Operators of a laboratory sampler must be warned of moving parts where they load the plate. Please design the label blank; the text comes later: two lines of 4 mm capitals, 18 characters at most.

It goes on a flat, black anodised deck. Take the front edge of the flat as y = 0, counting rearward, and the right end of a neighbouring label as x = 0. Left and right are as seen from the rear. A moving saddle stays behind y 35 and passes 1 mm above the deck. To the right the deck is free up to its edge at x 149. The plate holder travels some 10 mm above the deck, also over the label's place; at home it covers what lies right of x 52 and behind y 8.

The surface is wiped with water and diluted bleach, and gets splashes of saline. 400 a year.

In a narrow sans-serif, eighteen characters of 4 mm capitals run to about 50 mm, and two lines with a gap to about 11 mm. In an ordinary width, such as Arial, they would take some 61 mm and fill the blank from end to end, so the text must be set narrow. A blank of 61 x 16.5 mm leaves margins of some 5 mm at the ends and nearly 3 mm above and below. It also fits between the front edge and the saddle's path with room to spare.

The label lies from x 1 to 62 and from y 1.5 to 18. With the plate holder at home, its right-hand 9.5 mm are partly under the holder. An operator in front has that end at the left, where the lines begin: from straight above, a full rear line loses its first letter or two, but from the front it can be read under the holder's edge. Further left the holder hides more, so plates should be loaded with it at home.

PET film stands wiping with water and diluted bleach. It is 0.3 mm thick and lies wholly outside the saddle's path. The film is self-adhesive, so the deck needs no holes.

The corners have a 2 mm radius, because a square corner is the first to lift under a cloth. The outline is cut by laser, which needs no tool for so small a run.

CAD program (CadQuery, mm):

```python
"""Caution label. The origin is the middle of its rear edge, on the deck; y runs toward the front, against the brief's count."""

import cadquery as cq

LABEL_T = 0.3

# Both labels on the deck, the neighbour first: middle (x from the deck's middle) and length; then their rear and front edges, from the deck's rear edge.
DECK_LABELS = [(-75, 44), (-21.5, 61)]
DECK_LABEL_Y = (210.5, 227)
length = DECK_LABELS[1][1]

label = (
    cq.Workplane("XY")
    .box(length, DECK_LABEL_Y[1] - DECK_LABEL_Y[0], LABEL_T, centered=(True, False, False))
    .edges("|Z")
    .fillet(2)
)

result = label
```
